Our robot's forward depth camera needs a mount behind its dark window. It weighs 75 g, and its view must not shift when the robot crosses a floor joint.

Take as datum the camera's back face and the level seat of two plastic tabs. The tabs are 64 mm behind that face, 50 mm either side of the middle, with 5.5 mm slots over M5 threads. The camera's centre is 20.85 mm above the seat. It is 90 mm wide and has two M3 threads in its back, 22.5 mm either side.

Two hexagon posts, 12 mm across flats, rise through this space 60 mm behind the camera, 30 mm either side. The obstacle scanner's head ends 2 mm below the seat. Above, there are 35 mm of room, and the opening in the trim is 128 mm wide. 2,000 a year.

The camera sits well ahead of its fixings, with a scanner just below and posts in the way. One angle of 2 mm steel covers all of that: laser cut, bent once and powder coated black, because its ends show beside the camera through the window.

The foot runs back 74 mm, flat on the seat, so it keeps the full 2 mm above the scanner. Two 16 mm holes let the posts through with about 1 mm to spare at their corners.

At 120 mm wide, the foot reaches both tabs and still passes the 128 mm opening. The width also makes it stiff: the camera's weight, 0.7 N some 76 mm from the screws, hardly bends it.

The upright is about 31 mm high. Two 3.4 mm holes take the camera's screws from behind, so the camera comes off with the bracket on the bench.

The model, in build123d:

```python
"""Camera bracket."""

import math
from collections import namedtuple
from build123d import *

FASCIA_TABS, FASCIA_TAB_Z = [(-362, 50), (-273, 340)], 180
NOSE_POST = (-366, 30)
FOOT_T = 3
POST_AF = 12
CAMERA_X = -426
CAMERA_Z = 204
CAMERA_BOLTS = 45
DOWN = (0, 0, -1)
AFT = (1, 0, 0)
PITCH = {3: 0.5, 4: 0.7, 5: 0.8, 6: 1, 8: 1.25, 10: 1.5, 12: 1, 19: 1, 22: 1}


def grid_of(dx, dy, about=(0, 0)):
    return sorted({(about[0] + i * dx / 2, about[1] + j * dy / 2) for i in (-1, 1) for j in (-1, 1)})


def both_sides(points):
    return [(x, side * y) for side in (-1, 1) for x, y in points]


def at_z(points, z):
    return [(x, y, z) for x, y in points]


def side_plane(y):
    """Sketch plane with x across and z up; it extrudes toward -y."""
    return Plane.XZ.offset(-y)


def block(x, y, z):
    return Solid.make_box(abs(x[1] - x[0]), abs(y[1] - y[0]), abs(z[1] - z[0]), Plane((min(x), min(y), min(z))))


def polygon(points, plane=Plane.XY):
    twice_area = sum(a[0] * b[1] - a[1] * b[0] for a, b in zip(points, [*points[1:], points[0]]))
    return Face(Wire.make_polygon([plane.from_local_coords(p) for p in (points if twice_area > 0 else points[::-1])]))


def spun(profile):
    """A solid of revolution about z from (radius, z) corners."""
    return Solid.revolve(polygon(profile, Plane.XZ), 360, Axis.Z)


Holes = namedtuple("Holes", "name points along d depth kind blind sink counter", defaults=("drill", False, 0, None))


def drilled_d(holes):
    return round(holes.d - PITCH[holes.d] + 0.01, 1) if holes.kind == "tap" else math.floor(2 * holes.d - 0.5) / 2 if holes.kind == "ream" else holes.d


def drilled_depth(holes):
    return holes.depth + (3 * PITCH[holes.d] if holes.kind == "tap" else 3) * holes.blind


def cut_holes(table):
    tools = []
    for holes in table:
        r, deep = holes.d / 2, drilled_depth(holes)
        if holes.counter:
            profile = [(0, -2), (holes.counter[0] / 2, -2), (holes.counter[0] / 2, holes.counter[1]), (r, holes.counter[1])]
        elif holes.sink:
            profile = [(0, -0.2), (holes.sink / 2 + 0.2, -0.2), (r, holes.sink / 2 - r)]
        else:
            profile = [(0, -0.2), (r, -0.2)]
        profile.append((r, holes.depth))
        if deep > holes.depth:
            r = drilled_d(holes) / 2
            profile += [(r, holes.depth), (r, deep)]
        tool = spun([*profile, (0, deep + (0.6 * r if holes.blind else 0))])
        tools += [tool.moved(Location(Plane(p, z_dir=holes.along))) for p in holes.points]
    add(tools, mode=Mode.SUBTRACT)


def folded(path, t, width):
    """A strip along y, bent through the (x, z) corners of its middle line, with an inner radius of t."""
    ways = [(Vector(b) - Vector(a)).normalized() for a, b in zip(path, path[1:])]
    turns = list(zip([ways[0], *ways], [*ways, ways[-1]]))
    corners = [(Vector(p) + Vector(-(u + v).Y, (u + v).X) * (side * t / 2 / (1 + u.dot(v))), side * u.cross(v).Z) for side in (1, -1) for p, (u, v) in list(zip(path, turns))[::side]]
    section = polygon([(p.X, p.Y) for p, _ in corners])
    for p, turn in corners:
        if abs(turn) > 0.1:
            section = section.fillet_2d(t if turn > 0 else 2 * t, [section.vertices().sort_by_distance(p)[0]])
    return Solid.extrude(side_plane(width / 2) * section, (0, -width, 0))


CAMERA_SEAT = FASCIA_TAB_Z + FOOT_T + 0.15
Strip = namedtuple("Strip", "path t width holes notches", defaults=((),))
CAMERA_BRACKET = Strip([(1, CAMERA_Z - CAMERA_SEAT + 10), (1, 1), (FASCIA_TABS[0][0] - CAMERA_X + 10, 1)], 2, 120, [Holes("feet", at_z(both_sides([(FASCIA_TABS[0][0] - CAMERA_X, FASCIA_TABS[0][1])]), 2), DOWN, 5.5, 2), Holes("camera", at_z(grid_of(0, CAMERA_BOLTS), CAMERA_Z - CAMERA_SEAT), AFT, 3.4, 2), Holes("nose posts", at_z(both_sides([(NOSE_POST[0] - CAMERA_X, NOSE_POST[1])]), 2), DOWN, POST_AF + 4, 2)])
strip = CAMERA_BRACKET

with BuildPart() as part:
    add(folded(strip.path, strip.t, strip.width))
    for x0, y0, x1, y1 in strip.notches:
        add(block((x0, x1), (y0, y1), (0, max(z for _, z in strip.path))), mode=Mode.SUBTRACT)
    cut_holes(strip.holes)

result = part.part
```
